- Removable half of the housing at the end of a drone's rear rotor arm, over motor mount and speed controller. It gives the workshop its way in.
- Datum: arm axis meets motor axis; x outward, z up. This half lies at y > 0.
- Other half: meets at y = 0 with an inner lip 0.85 mm thick and 1.2 mm high. Screws of 2.5 mm at (x, z) = (-26, 0), (2, 6), (19, -1), (20, 19).
- Arm tube: 26 mm, ends at x = -8, with an 8.5 mm cross hole at x = -26.
- Motor seat: a 52 mm disc, 5 mm thick, from z = -25 to -20, its axis leaning 4° inward at the top. A flat at y = 23 has two M3 threads at x = ±9. These x and z are taken across and along the leaning axis; from the level datum the threads lie at x = 10.5 and -7.4.
- Motor: hangs below the seat, on the same leaning axis. Its 48 mm spigot passes through the housing's rim, and a 2 mm O-ring, squeezed to 1.6 mm, seals it against the rim's face at z = -27.
- Antenna: a 22.3 mm stem at x = 20, under a plate at z = 30 that stays on.
- Lamp: 9 x 24 mm, outer end, centred at z = 3.
- Loads: 45 N thrust, 1.4 N m; 90 N when someone lifts the aircraft by this motor.
- Rain; 600 a year.

Because the antenna stays on, the cover has to leave sideways, so the housing splits on its plane of symmetry. That also suits the mould: wall, bosses and screw holes all release along y. The wall is 1.8 mm of glass-filled nylon; lifting by the motor, at twice the thrust, needs a test.

- **Motor seat:** a groove with 0.15 mm of play round the edge holds the disc at its 4° lean. A pad bears on the flat, where two M3 screws fix it.
- **Tube:** a socket of 26.1 mm and a rib hold it. The boss at x = -26 passes through the tube's cross hole, so the housing can neither turn nor slide off.
- **Seam:** a rebate takes the other half's lip with 0.1 mm of play and leaves 0.85 mm of outer skin. A bead of silicone there keeps rain out and still peels off.
- **Screws:** four 8 mm bosses are cored from outside, leaving 2 mm under each head.
- **Neck:** it ends just below the antenna's plate, so the cover slips out beneath it.

The part in CadQuery (millimetres):

```python
"""Rear pod cover."""

import math
from functools import cache
import cadquery as cq

WALL = 2
DRAFT = 1
LAP_PLAY = 0.1
CLEAR_D = 3.4
MOTOR_TILT = 4
ARM_D = 26
POD_WALL, POD_R, POD_TOP_R, POD_RIM, POD_TOP = 1.8, 28, 21, -27, 17
POD_SOCKET_D, POD_SOCKET_END, TUBE_END = 30.4, -38, -8
POST_X, POST_FOOT, POST_R, POST_TOP = 20, -10, 13, 84
NECK_TOP = 30
POD_COLLAR = (32, 3)
POD_LAP_T, POD_LAP_H = 0.85, 1.2  # the cover laps over a lip of the shell, on a bead of silicone
POD_SCREWS = [(-26, 0), (2, 6), (19, -1), (POST_X, 19)]
POD_BOSS_D = 8
LAMP_W, LAMP_H, LAMP_Z = 9, 24, 3
SEAT_Z, SEAT_D, SEAT_T, SEAT_PLAY = -25, 52, 5, 0.3
SEAT_FLAT = 23
SEAT_SCREW_XS = (9, -9)


def tilted(body):
    return body.rotate((0, 0, 0), (0, 1, 0), -MOTOR_TILT)


def rounded(plane, corners):
    """A closed outline through corners (x, y) or (x, y, radius), the first one sharp."""
    outline = plane.moveTo(*corners[0])
    for before, (x, y, *radius), after in zip(corners, corners[1:], corners[2:] + corners[:1]):
        if not radius:
            outline = outline.lineTo(x, y)
            continue
        r = radius[0]
        here = cq.Vector(x, y)
        a = (here - cq.Vector(*before[:2])).normalized()
        b = (cq.Vector(*after[:2]) - here).normalized()
        turn = a.getAngle(b)
        run = r * math.tan(turn / 2)
        start, finish = here - a * run, here + b * run
        middle = here + (b - a).normalized() * (r / math.cos(turn / 2) - r)
        outline = outline.lineTo(start.x, start.y).threePointArc((middle.x, middle.y), (finish.x, finish.y))
    return outline.close()


def turned(profile):
    """A body of revolution about z through (radius, z) or (radius, z, corner radius), its seam toward -x."""
    body = rounded(cq.Workplane("XZ"), profile).revolve(360, (0, 0, 0), (0, 1, 0))
    return body.rotate((0, 0, 0), (0, 0, 1), 180)


def peg(d, length, place, draft=DRAFT):
    """A round along y that is d across at its place and widens by draft toward its far end."""
    far = d / 2 + length * math.tan(math.radians(draft))
    return cq.Workplane(obj=cq.Solid.makeCone(d / 2, far, length, cq.Vector(*place), cq.Vector(0, 1, 0)))


@cache
def pod_body(wall=0):
    """A whole pod with its neck; with a wall, the room inside."""
    r = POST_R - wall
    foot = [(0, POST_FOOT - r), (r, POST_FOOT - r + 1, r - 3)]
    if wall:
        post = [(r, NECK_TOP + 1), (0, NECK_TOP + 2)]
        rim = [(0, POD_RIM - 2), (POD_R - wall, POD_RIM - 1)]
    else:
        post = [(r, NECK_TOP - 0.15), (0, NECK_TOP + 0.8)]
        rim = [(0, POD_RIM), (POD_R, POD_RIM)]
    dome = [(POD_R - wall, POD_RIM + 11, 10), (POD_TOP_R - wall, POD_TOP - 1.5 - wall, 8 - wall), (0, POD_TOP - wall)]
    bore = POD_SOCKET_D + (ARM_D + 0.1 - POD_SOCKET_D) * wall / POD_WALL
    socket = cq.Workplane("ZY", origin=(TUBE_END, 0, 0)).circle(bore / 2).extrude(TUBE_END - POD_SOCKET_END)
    body = tilted(turned(rim + dome)).union(turned(foot + post).translate((POST_X, 0, 0))).union(socket)
    if not wall:
        d, length = POD_COLLAR
        body = body.union(cq.Workplane("ZY", origin=(POD_SOCKET_END + length, 0, 0)).circle(d / 2).extrude(length))
    return body


def pod_lap(play):
    """The cover's rebate for the lip along the shell's seam."""

    def layer(wall):
        seam = pod_body(wall).val().intersect(cq.Face.makePlane(300, 300, dir=(0, 1, 0))).Faces()[0]
        return cq.Workplane(obj=cq.Solid.extrudeLinear(seam, cq.Vector(0, POD_LAP_H + play, 0)))

    low, high = SEAT_Z + SEAT_T + 2.5 - play, NECK_TOP - 1 + play
    return (
        layer(POD_WALL - POD_LAP_T - play)
        .cut(layer(POD_WALL + 3 * play))
        .cut(tilted(cq.Workplane("XY", origin=(0, 0, 2 * POD_RIM)).rect(100, 100).extrude(low - 2 * POD_RIM)))
        .cut(cq.Workplane("YZ", origin=(POST_X, 0, LAMP_Z)).rect(10, LAMP_H + 1).extrude(2 * POST_R))
        .cut(cq.Workplane("XY", origin=(0, 0, high)).rect(100, 100).extrude(POST_TOP - high))
    )


def lamp_notch():
    half_w, half_h = LAMP_W / 2, LAMP_H / 2
    corners = [(0, -half_h - 0.5), (half_w, -half_h, 3), (half_w, half_h, 3), (0, half_h + 0.5), (-half_w, half_h, 3), (-half_w, -half_h, 3)]
    return rounded(cq.Workplane("YZ", origin=(POST_X + 7, 0, LAMP_Z)), corners).extrude(POST_R - 6)


inside = pod_body(POD_WALL / 2)
groove, lip, top = (SEAT_D + SEAT_PLAY) / 2, SEAT_D / 2 - 1.6, SEAT_Z + SEAT_T + SEAT_PLAY

# holds the seat
seat_ring = tilted(turned([(lip, POD_RIM), (POD_R - 0.5, POD_RIM), (POD_R - 0.5, top + 1.6), (lip, top + 1.4), (lip, top + 0.2), (groove, top), (groove, SEAT_Z), (lip, SEAT_Z)]))
half = (
    pod_body()
    .cut(pod_body(POD_WALL))
    .union(seat_ring)
    .intersect(cq.Workplane("XY").box(300, 150, 300, centered=(True, False, True)))
)

# pad on the seat's flat
pad = cq.Workplane("XY", origin=(0, SEAT_FLAT + 2, SEAT_Z)).rect(SEAT_D, 4).extrude(top - SEAT_Z)
half = half.union(tilted(pad).intersect(inside))

# where the heads of the two seat screws bear
seat_screws = [(x, SEAT_FLAT + WALL, SEAT_Z + SEAT_T / 2) for x in SEAT_SCREW_XS]
for place in seat_screws:
    half = half.cut(tilted(cq.Workplane("XZ", origin=place).circle(CLEAR_D / 2).extrude(WALL)))

# tube saddle
spread = 2 * POD_R * math.tan(math.radians(0.6))
saddle = (
    cq.Workplane("ZX", origin=(TUBE_END - 5, 0, 1))
    .rect(32, 1.4)
    .workplane(offset=POD_R)
    .rect(32 + spread, 1.4 + spread)
    .loft(ruled=True)
    .intersect(inside)
    .cut(cq.Workplane("ZY").circle((ARM_D + 0.1) / 2).extrude(-POD_SOCKET_END))
)
half = half.union(saddle)

for x, z in POD_SCREWS:
    half = half.union(peg(POD_BOSS_D, POD_R, (x, 0, z)).intersect(inside))
    half = half.cut(peg(2.9, 10, (x, 0, z), -0.5))

# the bosses are cored from outside for the screws' heads
for x, z in POD_SCREWS:
    half = half.cut(peg(5.2, 30, (x, 2, z)))
for place in seat_screws:
    half = half.cut(tilted(peg(6.2, 6, place)))

result = half.cut(lamp_notch()).cut(pod_lap(LAP_PLAY))
```
